Needed: the small gear that turns a welding table at up to 2.5 rpm.

- It drives a spur gear of 80 teeth, module 3, 20 degrees pressure angle, 25 mm wide, at 150 mm centres.
- It sits on an 18 mm shaft with a 6 x 6 x 25 key that stands 2.5 mm out. A 26 mm collar lies on one side and a 22 mm washer on the other, 27 mm apart.
- It enters the gear room through a 70 mm round opening, already on its shaft.
- Torque at the big gear: 150 N m in normal work, 350 N m at the drive's limit, both ways.
- It runs in grease, four times as fast as its mate.
- Yearly need: 300.

At 150 mm centres, module 3 leaves 20 teeth: 2 x 150 / 3 - 80. The tip circle is then 66 mm, which passes the 70 mm opening.

At the drive's limit the teeth carry 350 / 0.12 = 2.9 kN, or 2,900 / (25 x 3 x 0.322) = 120 MPa at the root. Each tooth works four times as often as the big gear's, so the pinion is hardened 42CrMo4. It is 27 mm wide, 1 mm over the gear on each side, so small errors in height don't narrow the contact.

The key is the tight spot: 88 N m / 9 mm over 19 x 2.5 mm is about 200 MPa at the limit, and 90 MPa in normal work. About 14 mm of steel remains between keyway and tooth root. The blank is turned, the keyway cut and the teeth hobbed.

The part in CadQuery (millimetres):

```python
"""Pinion."""

from math import acos, cos, degrees, pi, radians, sin, tan
import cadquery as cq

FACE = 135  # reach of the tooth and keyway cuts, up and down from z = 0; anything over the width will do
MODULE = 3
PINION_TEETH = 20
BACKLASH = 0.12
PINION_W, PINION_BORE = 27, 18
PINION_KEY = (6, 6, 25, 3.5)
KEY_ROOM = 0.3


def polar(r, angle):
    return r * cos(radians(angle)), r * sin(radians(angle))


def keyway_top(key, shaft_d):
    return shaft_d / 2 - key[3] + key[1] + KEY_ROOM


def keyway(key, shaft_d):
    return cq.Workplane("XY").box(keyway_top(key, shaft_d), key[0], 2 * FACE, centered=(False, True, True))


def tooth_gap(module, teeth):
    """The gap that follows a 20 degree involute tooth standing on the x axis."""
    pitch_r, pressure = module * teeth / 2, radians(20)
    base, root, tip = pitch_r * cos(pressure), pitch_r - 1.25 * module, pitch_r + 1.1 * module

    def half(r):
        roll = acos(min(base / r, 1))
        return degrees(pi / 2 / teeth + BACKLASH / 2 / pitch_r + tan(roll) - roll - tan(pressure) + pressure)

    radii = [base + (tip - base) * (k / 5) ** 1.5 for k in range(6)]
    flanks = [[polar(r, 180 / teeth + side * half(r)) for r in radii] for side in (-1, 1)]
    feet = [polar(root, 180 / teeth + side * half(base)) for side in (-1, 1)]
    return (
        cq.Workplane("XY")
        .moveTo(*feet[0])
        .lineTo(*flanks[0][0])
        .spline(flanks[0][1:], includeCurrent=True)
        .lineTo(*flanks[1][-1])
        .spline(flanks[1][-2::-1], includeCurrent=True)
        .lineTo(*feet[1])
        .close()
        .extrude(FACE, both=True)
    )


blank = (
    cq.Workplane("XY")
    .circle(MODULE * (PINION_TEETH + 2) / 2)
    .circle(PINION_BORE / 2)
    .extrude(PINION_W)
    .edges(cq.selectors.RadiusNthSelector(0))
    .chamfer(0.7)
    .edges(cq.selectors.RadiusNthSelector(-1))
    .chamfer(1)
)
gaps = (
    cq.Workplane("XY")
    .polarArray(0, 0, 360, PINION_TEETH)
    .eachpoint(tooth_gap(MODULE, PINION_TEETH).val())
)

result = blank.cut(gaps).cut(keyway(PINION_KEY, PINION_BORE))
```
